In a window opener's gearbox, a bronze worm wheel must drive the next gear. This part joins them and turns on a fixed pin.

- Room between two thrust faces: 17.7 mm. Heights count from the lower one.
- Worm wheel: 8 mm thick, at 0 to 8 mm, with a hexagonal bore of 9 mm across flats. It is pressed on from below.
- Driven gear: 42 teeth, module 1, 20°, profile shift −0.3, at 11.7 to 17.2 mm height and 27.5 mm centre distance. Ratio 42:13.
- Pin: 4 mm, with two wrapped bronze bushes, each 5.5 mm outside and 8 mm long.
- Torque 1.1 N m, and 1.7 N m at stall, at 98 rpm in both directions.
- Grease, room temperature; 10,000 pieces a year.

Two drives sit on one axis here, so the part is a stepped pressing in sintered steel: a hexagon below and teeth above. It is hardened, and its 5.5 mm bore is then ground for the bushes.

The ratio sets 13 teeth. Without correction so few would be undercut; a shift of +0.3 avoids that, and offsets the gear's −0.3 so that the centres stay 27.5 mm apart.

The hexagon is 9.03 mm across flats, a light press in the wheel. Its corners reach 5.2 mm from the axis and the tooth roots 5.55 mm, so the hexagon lies wholly inside the teeth. The step presses cleanly, and the ends of the teeth are the shoulder that the wheel is pressed against.

The teeth run from 8 to 17.2 mm, past the full width of the driven gear. Overall length is 17.2 mm, which leaves 0.5 mm of end play.

CAD program (CadQuery, mm):

```python
"""Worm pinion."""

import math
import cadquery as cq

PINION_TEETH, SHIFT, BACKLASH = 13, 0.3, 0.16
CLUSTER_MODULE = 1
WHEEL_BUSH = 5.5
WHEEL_HEX = 9
GEAR_Z = 22
WHEEL_T = 8
GEAR_TOP = 39.2


def hexagon(across_flats):
    return cq.Workplane("XY").polygon(6, across_flats / math.cos(math.radians(30)))


def polar(radius, degrees):
    return radius * math.cos(math.radians(degrees)), radius * math.sin(math.radians(degrees))


def gear(module, teeth, shift=0, backlash=BACKLASH / 2, root_dip=0.12):
    """Involute teeth of 20 degrees, each flank in two arcs, the first tooth on +x."""
    pitch_r, pressure = module * teeth / 2, math.radians(20)
    base_r, tip_r, root_r = pitch_r * math.cos(pressure), pitch_r + module * (1 + shift), pitch_r - module * (1.25 - shift)
    involute = lambda angle: math.tan(angle) - angle
    half = (module * (math.pi / 2 + 2 * shift * math.tan(pressure)) - backlash) / (2 * pitch_r) + involute(pressure)
    half_at = lambda r: math.degrees(half - involute(math.acos(min(base_r / r, 1))))
    foot_r = root_r + root_dip * module
    radii = [foot_r + (tip_r - foot_r) * k / 4 for k in range(5)]
    outline = cq.Workplane("XY").moveTo(*polar(foot_r, -half_at(foot_r)))
    for k in range(teeth):
        at, step = 360 * k / teeth, 360 / teeth
        rising, falling = ([polar(r, at + side * half_at(r)) for r in radii] for side in (-1, 1))
        outline = (
            outline
            .threePointArc(rising[1], rising[2])
            .threePointArc(rising[3], rising[4])
            .lineTo(*falling[4])
            .threePointArc(falling[3], falling[2])
            .threePointArc(falling[1], falling[0])
            .threePointArc(polar(root_r, at + step / 2), polar(foot_r, at + step - half_at(foot_r)))
        )
    return outline.close()


PINION_HEX = WHEEL_HEX + 0.03
CLUSTER_LONG = GEAR_TOP - GEAR_Z


def worm_pinion_teeth():
    return gear(CLUSTER_MODULE, PINION_TEETH, SHIFT)


teeth = worm_pinion_teeth().extrude(CLUSTER_LONG - WHEEL_T).translate((0, 0, WHEEL_T))

result = (
    hexagon(PINION_HEX)
    .extrude(WHEEL_T)
    .union(teeth)
    .faces("<Z")
    .workplane()
    .hole(WHEEL_BUSH)
)
```
